Design the contact through which an underwater robot is charged without being opened. Two are fitted side by side, 5 mm apart, and a laboratory XT30 socket pushes onto them from below.

Measure from the top face of the circuit board inside the pod, downward. The board is 1.2 mm thick and has a 2.2 mm plated hole. Below it the pin passes the pod's floor and several layers with holes of 2.2 to 2.4 mm. The socket stops on a face 14.09 mm down and needs 4.5 mm of 2 mm pin beyond it. Above the board there is 8 mm of room, and neighbouring copper starts 2.5 mm from the pin's axis.

It carries 5 V and 0.15 A. Each unplugging pulls it downward. The lower end stands in fresh water between charges. Twenty a year.

The socket fixes the diameter at 2 mm, so drawn wire already has the right section, and turning would only waste metal. I cut brass C260 wire, which is ductile enough to be headed cold and takes solder. At 0.15 A the section is far larger than the current needs.

Unplugging pulls downward, so the head belongs on top of the board. It is 3 mm across and 0.8 mm high, which overlaps the 2.2 mm hole by 0.4 mm all round and stays 1 mm clear of the nearest copper. It also sets the height of the pin, with no jig.

Below the head the shank measures 14.09 + 4.5 = 18.59 mm. It has 0.1 mm of clearance all round in the tightest holes. A 0.4 mm chamfer at the tip leads it into the socket, and the head's top edge has the same chamfer. The finished pin is tumbled and plated all over with 5 µm of plain nickel, which keeps the water off the brass and takes solder. Black nickel does neither well, so it goes over the plain nickel on the lower end only.

The model, in build123d:

```python
"""Charging pin. Its head seats on the high-voltage board."""

from build123d import *

PAN_ROOF_Z = 6.5
PAN_T = 0.5
FRAME_Z = -1
FILM_T = 0.17  # 1.5 thick before it is stretched 3 x 3
GREASE_T = 0.05
MUSCLE_Z = FRAME_Z - 2 * FILM_T - GREASE_T
CLAMP_T = 1
BUSH_Z = MUSCLE_Z - CLAMP_T
PIN_D = 2
PIN_PROUD = 4.5
PIN_HEAD_D = 3
PIN_HEAD_H = 0.8
PIN_TIP = 0.4
PIN_Z = BUSH_Z - PIN_PROUD
POD_Z = PAN_ROOF_Z + PAN_T
POD_FLOOR = 2
SEAT_H = 1.5
HV_T = 1.2
HV_Z = POD_Z + POD_FLOOR + SEAT_H
HV_TOP_Z = HV_Z + HV_T
STANDING, HANGING = (Align.CENTER, Align.CENTER, Align.MIN), (Align.CENTER, Align.CENTER, Align.MAX)

with BuildPart() as pin:
    Cylinder(PIN_D / 2, HV_TOP_Z - PIN_Z, align=HANGING)
    Cylinder(PIN_HEAD_D / 2, PIN_HEAD_H, align=STANDING)
    tip, *_, top = pin.edges().sort_by(Axis.Z)
    chamfer([tip, top], PIN_TIP)

result = pin.part
```
